- Keeps dust out of the joint between two flat aluminium faces at an encoder's cable connector.
- Two joints per encoder, 8,000 gaskets a year; one shape should serve both.
- Datum: the connector's axis.
- Four round lands, 4.8 mm across on a 26.97 mm square, hold the faces 1 mm apart. A screw through each pulls with 200 N, and most of that must stay on the lands.
- Joint one: a 38.1 mm square block with a 26.5 mm bore, against a flat about 40 mm wide, one edge of which lies 17.2 mm from the axis.
- Joint two: the same block against a 34.9 mm square flange, whose 25.4 mm tail passes through.
- 0 to 70 °C.

The gap is fixed at 1 mm, so the gasket's thickness sets the squeeze. A 1.5 mm sheet is pressed by a third, which takes up uneven faces.

Solid rubber would be wrong here. At a stiffness of about 3.5 MPa, a third of squeeze over 670 mm² needs roughly 800 N, all that the four screws have, and the lands would carry nothing. Closed-cell neoprene foam yields far more easily and still blocks dust.

The outline is 36 mm square, just inside the block. It overhangs the flat by 0.8 mm at one edge, clear of the screws. The 26.5 mm bore matches the block's and clears the tail. Holes of 5 mm drop over the 4.8 mm lands, which also locate the gasket during assembly. That leaves 2 mm of foam outside each hole and 3.3 mm towards the bore, wide enough to cut cleanly. One stroke of a steel-rule die makes the outline and all five openings.

The model, in OpenSCAD:

```openscad
// Connector gasket.

$fn = 96;

BLOCK_BORE = 26.5;
LAND_D = 4.8;
GASKET = 36;
GASKET_T = 1.5;  // closed-cell neoprene, squeezed to the height of the lands
GASKET_HOLE = LAND_D + 0.2;
SHELL_PITCH = 26.97;

module square_pattern(pitch) {
    for (x = [-1, 1], y = [-1, 1])
        translate([x * pitch / 2, y * pitch / 2])
            children();
}

module gasket() {
    linear_extrude(GASKET_T)
        difference() {
            square(GASKET, center = true);
            circle(d = BLOCK_BORE);
            square_pattern(SHELL_PITCH)
                circle(d = GASKET_HOLE);
        }
}

gasket();
```
